- A pair of these joins a rotor blade to its hinge, one above and one below. Datum: mast axis along the blade; z 0 is the blade's middle plane.
- Hinge: an upright 20 mm pin at 270 mm, in a bush 23 mm outside and 40 long. The pair swings ±8° in a fork 44 mm high.
- At 240 mm its inner end presses on two rubber dampers, which lie 25 to 51 mm each side of the centreline, and lands on metal stop plates above and below them.
- Blade: starts at 304 mm. Its root is flat and 18 mm thick, from 13 mm ahead of the pitch axis to 21 behind. It is drilled for four M8 bolts at 335, 375, 415 and 455 mm.
- The pair carries a pull of 25 kN, in rain and ash.
- 360 a year.

Clamping the blade from both sides puts its bolts in double shear: 25 kN over four bolts and two planes is 3.1 kN each, or about 62 MPa in an 8 mm shank. I make the two halves identical, so one milling program in 7075 serves both; the second is simply turned over.

Each half has a block 21.9 mm thick round the 23 mm bush hole, so the pair leaves 0.2 mm in the fork. The block is 90 mm wide and flat at the heel, to cover most of both dampers and meet the stops squarely. From hole to heel there are 18.5 mm of metal against tearing out.

Beyond 300 mm the block becomes a tine that lies on the blade at z 9. It is 5 mm thick, with a tapering rib under the bolt heads that makes it 8. At the first bolt, even without the rib, 12.5 kN / (82 × 5) = 30 MPa. The tine's outer corners are well rounded.

The part in build123d (millimetres):

```python
"""Cuff. One half; the two meet on z = 0 and clamp the blade between their tines."""

from build123d import *

def figure(*corners, plane=Plane.XY):
    """A closed outline. (x, y) is a corner, (x, y, r) a rounded one, and [x, y] a point that an arc between its neighbours passes through."""
    with BuildSketch(plane) as sketch:
        with BuildLine():
            ring = [*corners, corners[0]]
            for k, (a, b) in enumerate(zip(ring, ring[1:])):
                if isinstance(b, list):
                    ThreePointArc(a[:2], tuple(b), ring[k + 2][:2])
                elif not isinstance(a, list):
                    Line(a[:2], b[:2])
        make_face()
        for x, y, r in (c for c in corners if len(c) == 3):
            fillet(sketch.vertices().sort_by_distance((x, y, 0))[0], r)
    return sketch.sketch


LAG_X = 270
BUSH_D = 23
GRIP_GAP = 44
CUFF_X, CUFF_TINE_X, CUFF_END, CUFF_HALF = 240, 300, 478, 45
CUFF_BOLTS = [335, 375, 415, 455]
CUFF_T, CUFF_RIB = 5, 8
BLADE_T = 18

top = BLADE_T / 2
with BuildPart() as cuff:
    extrude(figure((CUFF_X, -CUFF_HALF, 3), (CUFF_TINE_X, -CUFF_HALF), (CUFF_TINE_X, CUFF_HALF), (CUFF_X, CUFF_HALF, 3)), GRIP_GAP / 2 - 0.1)
    extrude(Pos(0, 0, top) * figure((CUFF_TINE_X, -CUFF_HALF), (CUFF_END, -CUFF_HALF, 32), (CUFF_END, CUFF_HALF, 32), (CUFF_TINE_X, CUFF_HALF)), CUFF_T)
    extrude(Pos(0, 0, top) * figure((CUFF_TINE_X, -CUFF_HALF), (CUFF_BOLTS[0], -20, 30), (CUFF_END - 8, -14, 12), (CUFF_END - 8, 14, 12), (CUFF_BOLTS[0], 20, 30), (CUFF_TINE_X, CUFF_HALF)), CUFF_RIB)
    with Locations((LAG_X, 0)):
        Cylinder(BUSH_D / 2, 60, mode=Mode.SUBTRACT)
    with Locations(*[(x, 0) for x in CUFF_BOLTS]):
        Cylinder(4, 60, mode=Mode.SUBTRACT)

result = cuff.part
```
